- Backbone of a 32 g indoor quadcopter; 100 a year.
- Datum: craft's middle at floor level; y rearward, z up.
- Motors: 6 mm cans, axes at (±19.45, ±19.45), tops at z 16.8. Their holders press up against z 12.4, by M1.2 screws 6.1 each side of the axis along the diagonal, 3.2 deep.
- Ducts: stand on z 15, walls 16 to 17.35 from each axis; screws from below at (0, ±17.4).
- Controller: 0.8 board, underside z 13.9, 16.8 long, wings 8.4 wide to x ±18.2; enters from below, foam 0.7 above it. Its link socket, 6 × 2.9 at (0, 6.35), rises through the window to z 18.95 and takes the receiver's plug from above.
- Receiver tongue: 12.9 wide, leaning back 20°, front face through y 0.6, z 21.
- Camera holder: stem 5.2 × 2, same lean, rear face through y −6.8, z 20.4.
- Canopy hooks: x ±6.6, y −3.6, z 17.6.
- Battery holder: against z 12.4, screws at (±2.9, ±12.8).
- Blow: 16 N upward or sideways at any motor.

Most pieces mount here, so one PETG print carries their seats. It is printed on its flat underside at z 12.4. Arms and spring fingers then lie along the layers; supports fill the controller's pocket, and the pilots are drilled.

Each arm is 3 × 5 mm. A plate under the duct wall shortens its lever to 15.6 mm, so 16 N upward gives 250 N·mm and about 21 MPa, below PETG's 45 or so. Sideways it gives 35 MPa; in an arm 2.4 mm wide it would be 55, a fifth past PETG's strength, and the arm could break. The blow is still to be tested. The ducts' designer is asked to widen the notches over the arms from 2.8 to 3.4 mm, which leaves 0.2 mm a side. The collar clears the can at 6.3 mm, and a conical lip above captures its front edge.

The controller clicks past two fingers 1.1 mm thick and 8.7 mm long. A 0.5 mm catch, which starts 6.9 mm from the root, strains them by about 1.7%. A third finger clicks into the receiver's tongue. Catch faces for canopy and camera holder slope, so that they draw those pieces down.

The battery holder's screws get only the plate's 2.6 mm of thread; their points come through.

The model, in CadQuery:

```python
"""Chassis."""

import math
import cadquery as cq

DIAGONAL = 55
REACH = DIAGONAL / 2
ROTORS = [("front right", 225, -1, 20), ("front left", 315, 1, 37), ("rear left", 45, -1, 48), ("rear right", 135, 1, 6)]
TILT = 20  # camera and receiver lean back by this
SCREW_L = 4
PILOT_D, CLEAR_D, BOSS_D = 0.95, 1.4, 3.4
LEAD_IN = 0.3
PLAY, SLOT_PLAY = 0.2, 0.15  # a side: between printed pieces, and in a slot that locates
BARB = 0.5  # how far each snap catches: twice what a print strays
CATCH_SLOPE = math.tan(math.radians(30))  # catch faces stand at 60 degrees to the pull: they draw the piece home, and let go at a firm tug
PRELOAD = 0.1  # how far a clip, finger or crush rib is drawn into what it presses on
DUCT_Z = 15
SKIRT_R = 17.35
DUCT_SCREW_Y = 17.4
BASE_Z, ARM_Z, DECK_Z = 12.4, 17.4, 20.4
ARM_W, ARM_ROOT = 3, 9  # at 2.4 wide, a sideways blow could break the arm
COLLAR_R, BAND_Z, CONE_R, COLLAR_Z, COLLAR_LIP_R = 4.8, 14, 4.6, 17.6, 2.4
CONE_TOP_R = 4.1  # two beads round the can
HOLDER_SCREW_R, BOSS_Z, BOSS_TOP_D, BOSS_RIB_Z = 6.1, 15.8, 3, 17
SEAT_D, SEAT_Z = 6.3, 16.45  # clear of the can, which the cone above this height centres
PLATE_X, PLATE_CLEAR_R, RING_Y = 9.2, 15.6, 12  # the plate braces each arm's root under the duct wall
BEAM_X, BEAM_W, WINDOW_CORNER = 6.6, 1.9, 11.4  # the window's half width, the beam beside it, and x + y of its cut corners
WINDOW_FRONT, WINDOW_REAR, PARTS_Z = -5.7, 8.1, 16  # the parts on the controller, all but its link socket, stay under this height
LOBE_X, TONGUE_W, SINK_D, SINK_H = 4.2, 4.8, 2.6, 1.2
WELL_W, FINGER_T, FINGER_H, FINGER_GAP, FINGER_BARB_L = 9.4, 1.1, 2, 0.7, 1.8
GUIDE_X, GUIDE_WALL, GUIDE_V = 5.9, 1.2, -4.4  # pads inside the beams, on which the receiver's tongue lies
LATCH_X, LATCH_W, LATCH_V, LATCH_H = 2.4, 1.2, -3.6, 1.2  # the slot in that tongue, and the nose that clicks into it
TRAY_SCREW_X, TRAY_SCREW_Y = 2.9, 12.8
BOARD_T = 0.8
FC_Z, FC_Y, FC_CORNER, FC_WING_X, FC_WING_Y = 13.9, 8.4, 12.4, 18.2, 4.2
FC_PLAY = 0.3  # all round, so that only the foam touches the gyro's board; foam on the battery holder's ledges lifts it off the barbs
PAD_GAP = 0.7
RX_Y, RX_Z = 0.6, 21  # the front lower edge of the receiver's wings
EYE_Y = -8.7
EYE_Z = 30.6
LENS_DEPTH = 0.5
LENS_L = 2.7
NECK_L = 2.1
CLIP_T = 2
STEM_W = 5.2
CRUSH_H = 0.4
PRONG_TOP, PRONG_CATCH, PRONG_END = -5.7, -13, -14.5
TAIL_Y = 9.4  # behind this the canopy comes down to the deck
CATCH_Y = -3.6
CATCH_W = 2
CATCH_Z = 17.6
CATCH_H = 1.8
SH_PLUG_W = 5
FORWARD = cq.Vector(0, -math.cos(math.radians(TILT)), math.sin(math.radians(TILT)))
UPWARD = cq.Vector(0, math.sin(math.radians(TILT)), math.cos(math.radians(TILT)))


def offset(plane, distance):
    """The plane moved along its normal."""
    return cq.Plane(plane.toWorldCoords((0, 0, distance)), plane.xDir, plane.zDir)


EYE = cq.Plane((0, EYE_Y, EYE_Z), (1, 0, 0), FORWARD)
LENS = offset(EYE, -LENS_DEPTH)
CLIP = offset(LENS, -LENS_L - (NECK_L + CLIP_T) / 2)
RX_FACE = cq.Plane((0, RX_Y, RX_Z), (1, 0, 0), FORWARD)
RX_BACK = offset(RX_FACE, -BOARD_T)


def both_sides(half):
    """A closed outline from its right half."""
    return half + [(-x, y) for x, y in reversed(half) if x]


def fc_outline(play=0):
    y, wing_y, corner = FC_Y + play, FC_WING_Y + play, FC_CORNER + play * math.sqrt(2)
    quarter = [(corner - y, y), (corner - wing_y, wing_y), (FC_WING_X - 0.6 + play, wing_y), (FC_WING_X + play, wing_y - 0.6)]
    return both_sides([(x, -y) for x, y in quarter] + quarter[::-1])


def side_view(plane, x=0):
    """A sketch plane across a leaning one, at x: its own x runs up the face, its y forward."""
    return cq.Plane(plane.toWorldCoords((x, 0, 0)), UPWARD, (1, 0, 0))


def rotor_places():
    """Each motor axis, with x pointing outward along its arm."""
    return [cq.Location((0, 0, 0), (0, 0, 1), bearing) * cq.Location((REACH, 0, 0)) for _, bearing, _, _ in ROTORS]


def turned(points):
    """A solid of revolution about z, from its (radius, z) outline."""
    return cq.Workplane("XZ").polyline(points).close().revolve(360, (0, 0, 0), (0, 1, 0))


def pilot(depth):
    """The hole for a tapping screw that enters from below."""
    return turned([(0, 0), (PILOT_D / 2 + LEAD_IN, 0), (PILOT_D / 2, LEAD_IN), (PILOT_D / 2, depth), (0, depth)])


# one arm with its collar, about the motor axis
limb = (
    cq.Workplane("XY")
    .box(REACH - ARM_ROOT, ARM_W, ARM_Z - BASE_Z, centered=(False, True, False))
    .translate((ARM_ROOT - REACH, 0, BASE_Z))
    .edges("|X and >Z")
    .fillet(0.8)
)
limb = limb.union(turned([(0, BASE_Z), (COLLAR_R, BASE_Z), (COLLAR_R, BAND_Z), (CONE_R, BAND_Z), (CONE_TOP_R, COLLAR_Z), (0, COLLAR_Z)]))
# the band runs on round both bosses
base = cq.Workplane("XY", origin=(0, 0, BASE_Z))
limb = limb.union(base.rect(2 * HOLDER_SCREW_R, BOSS_TOP_D).extrude(BAND_Z - BASE_Z))
for x in (HOLDER_SCREW_R, -HOLDER_SCREW_R):
    limb = limb.union(cq.Workplane("XY", origin=(x, 0, BASE_Z)).circle(BOSS_D / 2).extrude(BAND_Z - BASE_Z))
    limb = limb.union(cq.Solid.makeCone(BOSS_TOP_D / 2 + 0.05, BOSS_TOP_D / 2 - 0.1, BOSS_Z - BAND_Z, cq.Vector(x, 0, BAND_Z)))
# a rib blends the outer boss into the cone
limb = limb.union(
    cq.Workplane("XZ")
    .polyline([(SEAT_D / 2, BAND_Z), (HOLDER_SCREW_R, BAND_Z), (HOLDER_SCREW_R, BOSS_Z), (HOLDER_SCREW_R - PILOT_D, BOSS_Z), (CONE_TOP_R, BOSS_RIB_Z), (SEAT_D / 2, BOSS_RIB_Z)])
    .close()
    .extrude(ARM_W / 2 - 0.2, both=True)
)
# a conical lip captures the can's front edge
seat = SEAT_D / 2
limb = limb.cut(
    turned([(0, BASE_Z), (seat + LEAD_IN, BASE_Z), (seat, BASE_Z + LEAD_IN), (seat, SEAT_Z), (COLLAR_LIP_R, SEAT_Z + seat - COLLAR_LIP_R), (COLLAR_LIP_R, COLLAR_Z), (0, COLLAR_Z)])
)
for x in (HOLDER_SCREW_R, -HOLDER_SCREW_R):
    limb = limb.cut(pilot(SCREW_L - 0.2).translate((x, 0, BASE_Z)))

pocket_y, pocket_z, barb_z = FC_Y + FC_PLAY, FC_Z + BOARD_T + PAD_GAP, FC_Z - PRELOAD

# plate under the ducts
plate_t = DUCT_Z - BASE_Z
chassis = (
    cq.Workplane("XY", origin=(0, 0, BASE_Z))
    .rect(2 * PLATE_X, 2 * TRAY_SCREW_Y)
    .extrude(plate_t)
    .cut(cq.Workplane("XY", origin=(0, 0, BASE_Z)).pushPoints(rotor_places()).circle(PLATE_CLEAR_R).extrude(plate_t))
    .union(cq.Workplane("XY", origin=(0, 0, BASE_Z)).slot2D(2 * DUCT_SCREW_Y + TONGUE_W, TONGUE_W, 90).extrude(plate_t))
    .union(
        cq.Workplane("XY", origin=(0, 0, BASE_Z))
        .pushPoints([(0, -TRAY_SCREW_Y), (0, TRAY_SCREW_Y)])
        .slot2D(2 * LOBE_X + BOSS_D, BOSS_D)
        .extrude(plate_t)
    )
)
# ring between the ducts
ring = (
    cq.Workplane("XY", origin=(0, 0, DUCT_Z))
    .rect(2 * (BEAM_X + BEAM_W), 2 * RING_Y)
    .extrude(DECK_Z - DUCT_Z)
    .cut(cq.Workplane("XY", origin=(0, 0, DUCT_Z)).pushPoints(rotor_places()).circle(SKIRT_R + PLAY).extrude(DECK_Z - DUCT_Z))
)
chassis = chassis.union(ring)
for place in rotor_places():
    chassis = chassis.union(cq.Workplane(obj=limb.val().moved(place)))

# the controller's pocket, open below; it ends inside the ring, so the arms keep their depth
chassis = chassis.cut(cq.Workplane("XY", origin=(0, 0, BASE_Z)).polyline(fc_outline(FC_PLAY)).close().extrude(pocket_z - BASE_Z))
for front, top in ((WINDOW_FRONT, DECK_Z), (-WINDOW_REAR, PARTS_Z)):  # window for the receiver and the leads, longer under the camera
    chassis = chassis.cut(
        cq.Workplane("XY", origin=(0, 0, BASE_Z))
        .polyline(both_sides([(WINDOW_CORNER + front, front), (BEAM_X, BEAM_X - WINDOW_CORNER), (BEAM_X, WINDOW_CORNER - BEAM_X), (WINDOW_CORNER - WINDOW_REAR, WINDOW_REAR)]))
        .close()
        .extrude(top - BASE_Z)
    )
# lead-in for the link plug
chassis = chassis.cut(
    cq.Workplane("YZ")
    .polyline([(WINDOW_REAR, ARM_Z), (TAIL_Y, DECK_Z), (WINDOW_REAR, DECK_Z)])
    .close()
    .extrude(SH_PLUG_W / 2 + LEAD_IN, both=True)
)
chassis = chassis.cut(
    cq.Workplane("XY", origin=(0, 0, BASE_Z)).rect(WELL_W, 2 * (pocket_y + FINGER_T + FINGER_GAP)).extrude(DUCT_Z - BASE_Z)
)
for side in (1, -1):  # a spring finger with a barb under the controller's front and rear edge
    finger = cq.Plane((side * (FINGER_GAP - WELL_W / 2), 0, 0), (0, side, 0), (side, 0, 0))
    chassis = chassis.union(
        cq.Workplane(finger)
        .moveTo(pocket_y + FINGER_T / 2, BASE_Z + FINGER_H / 2)
        .rect(FINGER_T, FINGER_H)
        .extrude(WELL_W - FINGER_GAP)
    )
    chassis = chassis.union(
        cq.Workplane(finger)
        .polyline([(pocket_y, BASE_Z), (pocket_y, barb_z), (FC_Y - BARB, barb_z), (FC_Y - BARB, barb_z - 0.2)])
        .close()
        .extrude(FINGER_BARB_L)
    )

for side in (1, -1):
    # a pad in front of the receiver's tongue
    top = (DECK_Z - RX_Z) / UPWARD.z - 0.6
    chassis = chassis.union(
        cq.Workplane(side_view(RX_FACE, side * GUIDE_X))
        .polyline([(GUIDE_V, 0), (top - LEAD_IN, 0), (top, LEAD_IN), (top, GUIDE_WALL), (GUIDE_V, GUIDE_WALL)])
        .close()
        .extrude(side * (BEAM_X - GUIDE_X))
    )
    # notch for the canopy's clip, near the beam's neutral axis
    deep = BARB + SLOT_PLAY
    chassis = chassis.cut(
        cq.Workplane(cq.Plane((0, CATCH_Y, 0), (side, 0, 0), (0, -side, 0)))
        .polyline([(BEAM_X, CATCH_Z), (BEAM_X, CATCH_Z - CATCH_H), (BEAM_X + deep, CATCH_Z - deep * CATCH_SLOPE - 0.3), (BEAM_X + deep, CATCH_Z - deep * CATCH_SLOPE)])
        .close()
        .polyline([(BEAM_X, DECK_Z), (BEAM_X, DECK_Z - 2 * LEAD_IN), (BEAM_X + LEAD_IN, DECK_Z)])
        .close()
        .extrude(CATCH_W / 2 + SLOT_PLAY, both=True)
    )

# a spring finger across the window, behind the tongue
chassis = chassis.union(
    cq.Workplane(side_view(RX_BACK, -BEAM_X))
    .moveTo(LATCH_V, -2 * SLOT_PLAY - FINGER_T / 2)
    .rect(FINGER_H, FINGER_T)
    .extrude(BEAM_X + LATCH_X + LATCH_W / 2)
)
# its nose bears on the slot's lower edge, and presses the board forward and down
edge = LATCH_V - LATCH_H / 2
root, tip = edge - CATCH_SLOPE * (2 * SLOT_PLAY + PRELOAD), edge + CATCH_SLOPE * (BARB - PRELOAD)
chassis = chassis.union(
    cq.Workplane(side_view(RX_BACK, LATCH_X))
    .polyline([(root, -2 * SLOT_PLAY), (LATCH_V + FINGER_H / 2, -2 * SLOT_PLAY), (tip + 0.3, BARB), (tip, BARB)])
    .close()
    .extrude(LATCH_W / 2, both=True)
)
# socket of the camera holder, with a sloping ledge for each barb
half, deep = STEM_W / 2, BARB + SLOT_PLAY
chassis = chassis.cut(
    cq.Workplane(offset(CLIP, CLIP_T))
    .polyline(both_sides([(half + deep, PRONG_END - PLAY), (half + deep, PRONG_CATCH - deep / 2), (half, PRONG_CATCH), (half, PRONG_TOP)]))
    .close()
    .extrude(-CLIP_T - CRUSH_H + PRELOAD)
)
socket = min(chassis.faces(">Z").val().innerWires(), key=lambda wire: wire.Center().y)
chassis = chassis.newObject(socket.Edges()).chamfer(LEAD_IN)

for x in (-TRAY_SCREW_X, TRAY_SCREW_X):
    for y in (-TRAY_SCREW_Y, TRAY_SCREW_Y):
        chassis = chassis.cut(pilot(DUCT_Z - BASE_Z).translate((x, y, BASE_Z)))
duct_screws = cq.Workplane("XY", origin=(0, 0, BASE_Z)).pushPoints([(0, -DUCT_SCREW_Y), (0, DUCT_SCREW_Y)])
chassis = chassis.cut(duct_screws.circle(CLEAR_D / 2).extrude(DUCT_Z - BASE_Z))
chassis = chassis.cut(
    cq.Workplane("XY", origin=(0, 0, BASE_Z))
    .pushPoints([(0, -DUCT_SCREW_Y), (0, DUCT_SCREW_Y)])
    .circle(SINK_D / 2)
    .extrude(SINK_H)
)

result = chassis
```
